This piece ends the forearm of a painting robot and carries the first bend of its wrist. Take z rearward from the bend's pivot, which runs along x.

The forearm's face is at z 56, with a 62 H7 bore and four M5 threads on a 76 mm circle at 45 degrees. A 40 × 52 × 7 bearing for the drive starts at z 48, and the 35 mm drive tube runs on behind it. The swinging link has its outer faces at x ±36 and turns on a 12 mm pin in flanged bushes, 14 outside, flange 1 thick. A 4 mm gauge pin at z 20 sets zero. At peak the gears push up to 2.5 kN on the pivot, square to both x and z and mostly on one side.

A rubber boot slides over everything in front. It is 96 inside, with a 92 mm cuff from z 50 to 56 under a 5 mm band. Keep it light. We build 300 a year.

It is a round flange with two prongs. I turn it from 7075 bar and mill away what isn't prong. A casting would need nearly the same machining, and this alloy lets the prongs stay thin.

The bush flange takes 1 mm beside the link, so the prongs start at x 37.05 and end at 45. With a width of 32 their corners stay inside the boot's 96 mm. If one prong takes the whole 2.5 kN at 48 mm from its root, it sees about 95 MPa, still little for 7075. The outer edges are rounded by 4 mm, because the boot rubs on them. Both 14 mm bush holes are reamed in line, and one prong has the gauge hole.

Behind the prongs the flange has a 96 mm bead, 2 wide, then a 93 mm seat. The cuff is stretched over the bead and can't creep off under its band. The bead's front edge at z 48 is rounded by 1 mm, because a sharp one can cut the boot that is pulled over it. The bearing sits in a 52 H7 bore from the front, with a 48 mm hole behind for the tube. A short 62 mm spigot centres the fork on the forearm.

CAD program (OpenSCAD, mm):

```openscad
// Wrist fork.

$fn = 180;
eps = 0.01;

LEAD_IN = 0.5;
SLIP = 0.03;
WRIST_GAUGE_D = 4;
B6808 = [40, 52, 7];
WRIST_BOLTS = [for (k = [0:3]) 45 + 90 * k];
WRIST_BOLT_R = 38;
FORK_SPIGOT = 62;
FLOAT = 0.05;
FORK_LUG = [37 + FLOAT, 45, 16];  // inner face, outer face, end radius
PRONG_EDGE = 4;
PIN_BUSH = 14;
WRIST_GAUGE_Z = 20;
SLEEVE_D = 100;
SLEEVE_WALL = 2;
CUFF_WALL = 4;
FORK_FACE = 48;
BEAD_D = SLEEVE_D - 2 * SLEEVE_WALL;
BEAD_W = 2;
CUFF_SEAT = SLEEVE_D - 2 * CUFF_WALL + 1;  // the cuff is stretched on behind a bead
BEAD_EDGE = 1;  // rounds the bead's front edge, which would cut the boot
BORE_D = 48;
FLANGE = 8;
HEIGHT = 14;

function arc(centre, r, from, to, steps = 24) =
    [for (k = [0:steps]) let (a = from + (to - from) * k / steps)
        centre + r * [cos(a), sin(a)]];

// The flange with its bead, cuff seat, spigot and bearing bore.
module wrist_ring() {
    bead = BEAD_D / 2;
    seat = CUFF_SEAT / 2;
    spigot = (FORK_SPIGOT - SLIP) / 2;
    bore = BORE_D / 2;
    bearing = B6808[1] / 2;

    translate([0, 0, FORK_FACE])
        rotate_extrude()
            polygon(concat(
                arc([bead - BEAD_EDGE, BEAD_EDGE], BEAD_EDGE, -90, 0),
                [
                    [bead, BEAD_W - LEAD_IN],
                    [bead - LEAD_IN, BEAD_W],
                    [seat, BEAD_W],
                    [seat, FLANGE - LEAD_IN],
                    [seat - LEAD_IN, FLANGE],
                    [spigot, FLANGE],
                    [spigot, HEIGHT - LEAD_IN],
                    [spigot - LEAD_IN, HEIGHT],
                    [bore + LEAD_IN, HEIGHT],
                    [bore, HEIGHT - LEAD_IN],
                    [bore, B6808[2]],
                    [bearing, B6808[2]],
                    [bearing, LEAD_IN],
                    [bearing + LEAD_IN, 0]
                ]
            ));
}

// A disc with a rounded outer edge.
module prong_end(r, thick) {
    rotate_extrude()
        polygon(concat(
            [[0, 0], [r, 0]],
            arc([r - PRONG_EDGE, thick - PRONG_EDGE], PRONG_EDGE, 0, 90),
            [[0, thick]]
        ));
}

// A round-ended prong with rounded outer edges, from z = root to a pivot at z = 0.
module prong(size, root) {
    inner = size[0];
    outer = size[1];
    radius = size[2];

    difference() {
        hull()
            for (z = [0, 100])
                translate([inner, 0, z])
                    rotate([90, 0, 90])
                        prong_end(radius, outer - inner);
        translate([inner - 1, -radius - 1, root + eps])
            cube([outer - inner + 2, 2 * radius + 2, 100]);
    }
}

difference() {
    union() {
        wrist_ring();
        for (a = [0, 180])
            rotate([0, 0, a])
                prong(FORK_LUG, FORK_FACE);
    }

    for (a = WRIST_BOLTS)
        rotate([0, 0, a])
            translate([WRIST_BOLT_R, 0, FORK_FACE - eps])
                cylinder(d = 5.5, h = FLANGE + 2 * eps);

    rotate([0, 90, 0])
        cylinder(d = PIN_BUSH, h = 2 * FORK_LUG[1] + 2 * eps, center = true);

    translate([FORK_LUG[1] - 8, 0, WRIST_GAUGE_Z])
        rotate([0, 90, 0])
            cylinder(d = WRIST_GAUGE_D, h = 8 + eps);
}
```
